Three gripper fingers need a common mount around a central screw. All radii are from the screw's axis.

In the middle sits a bearing housing with a 23 mm press-fit spigot. Its shoulder rests on top of your part and a circlip holds it below, 10 mm under the shoulder. The circlip is 1.2 mm thick, its groove 1.3 mm wide.

The fingers stand at 0°, 120° and 240°. Each is 8 mm thick, with a round boss of 5 mm radius, and swings 15° on a hardened pin, 3 x 18 mm. The pins lie level and tangential at 22 mm radius, 5 mm below the shoulder. Between the fingers, at 60°, 180° and 300° and the same radius, three M4 screws hang the part from posts.

When the drive slips, the housing pulls on its circlip with 460 N and each pin takes about 375 N. Soil and moisture get everywhere. Quantity: five a year.

The housing fixes the thickness at 10 mm, and all the functions lie in one plane. That makes a plate: 6061-T6, laser cut to outline, with the fits reamed in one jig so that pivots and centre agree. Rolled plate can be some tenths too thick and the circlip has only 0.1 mm to spare in its groove, so round the bore the plate is faced to 10.0 mm at most. It is powder coated against moisture. The coat adds 0.06 to 0.1 mm to each face, so the bore, the pin holes, the slots and both faces out to 17 mm radius are masked and stay bare.

The middle is a 30 mm disc round the 23 mm bore. Three arms, 18 mm wide to match the pins, reach 5 mm past the pivots. Each has an 8.6 mm slot, so a finger has 0.3 mm of play on either side and can't twist much.

The slot leaves two cheeks of 4.7 mm. A pin load of 375 N on 2 × 4.7 × 3 mm is 13 MPa, which aluminium bears easily. The pins are pressed into reamed 3 mm holes.

The slots start at 15.5 mm radius. That leaves 4 mm of metal to the bore and 1.5 mm of air behind the finger's boss. Three lobes, 10 mm wide, carry the 4.5 mm holes for the posts' screws.

The part in FreeCAD (millimetres):

```python
"""Finger carrier. z points up along the screw's axis; the housing's shoulder rests on the top face, at z = -58."""

import FreeCAD as App
import Part
from FreeCAD import Vector
from math import cos, radians, sin

CLEAR = {3: 3.4, 4: 4.5, 5: 5.5, 6: 6.6, 8: 9, 10: 10.5}
AZIMUTHS = (180, 300, 60)
FINGERS = (0, 120, 240)
POST_R = 22
CARRIER_Z, CARRIER_T, CARRIER_HUB, CLEVIS_W = -68, 10, 30, 18
HOUSING_D = 23
PIVOT_R = 22
PIVOT_Z = CARRIER_Z + CARRIER_T / 2
PIN = 3
FINGER_T = 8
FINGER_BOSS = 5
FINGER_PLAY = 0.3
Z = Vector(0, 0, 1)


def heading(angle):
    return Vector(cos(radians(angle)), sin(radians(angle)), 0)


def polar(angle, u, v=0, z=0):
    """The point u outward along that heading, v to its left and z high."""
    return heading(angle) * u + heading(angle + 90) * v + Z * z


def drill(at, along, d, depth):
    return Part.makeCylinder(d / 2, depth, at, along)


PIN_WAYS = (1, -1, 1)  # the side from which each pin hole is drilled, looking outward from the axis: 1 from the right, -1 from the left


def cross_holes(r, z, width, d):
    return [drill(polar(a, r, -way * width / 2, z), heading(a + 90) * way, d, width) for a, way in zip(FINGERS, PIN_WAYS)]


CARRIER_HOLES = [
    drill(Vector(0, 0, CARRIER_Z), Z, HOUSING_D, CARRIER_T),
    *(drill(polar(a, POST_R, 0, CARRIER_Z), Z, CLEAR[4], CARRIER_T) for a in AZIMUTHS),
    *cross_holes(PIVOT_R, PIVOT_Z, CLEVIS_W, PIN),
]


def radial_box(angle, start, length, width):
    """A block as thick as the carrier, centred on that heading."""
    box = Part.makeBox(length, width, CARRIER_T, Vector(start, -width / 2, CARRIER_Z))
    return box.rotated(Vector(0, 0, 0), Z, angle)


def post_arm(angle, width=10):
    """An arm from the axis to a post, with a round end."""
    r = width / 2
    a, b = polar(angle, 0, -r, CARRIER_Z), polar(angle, POST_R, -r, CARRIER_Z)
    c, d = polar(angle, POST_R, r, CARRIER_Z), polar(angle, 0, r, CARRIER_Z)
    tip = polar(angle, POST_R + r, 0, CARRIER_Z)
    wire = Part.Wire([
        Part.LineSegment(a, b).toShape(),
        Part.Arc(b, tip, c).toShape(),
        Part.LineSegment(c, d).toShape(),
        Part.LineSegment(d, a).toShape(),
    ])
    return Part.Face(wire).extrude(Z * CARRIER_T)


hub = Part.makeCylinder(CARRIER_HUB / 2, CARRIER_T, Vector(0, 0, CARRIER_Z))
clevises = [radial_box(a, 0, PIVOT_R + FINGER_BOSS, CLEVIS_W) for a in FINGERS]
arms = [post_arm(a) for a in AZIMUTHS]
slots = [radial_box(a, CARRIER_HUB / 2 + 0.5, CLEVIS_W, FINGER_T + 2 * FINGER_PLAY) for a in FINGERS]

carrier = hub.multiFuse(clevises + arms).removeSplitter()
for tool in slots + CARRIER_HOLES:
    carrier = carrier.cut(tool)

result = carrier.removeSplitter()
Part.show(result)
```
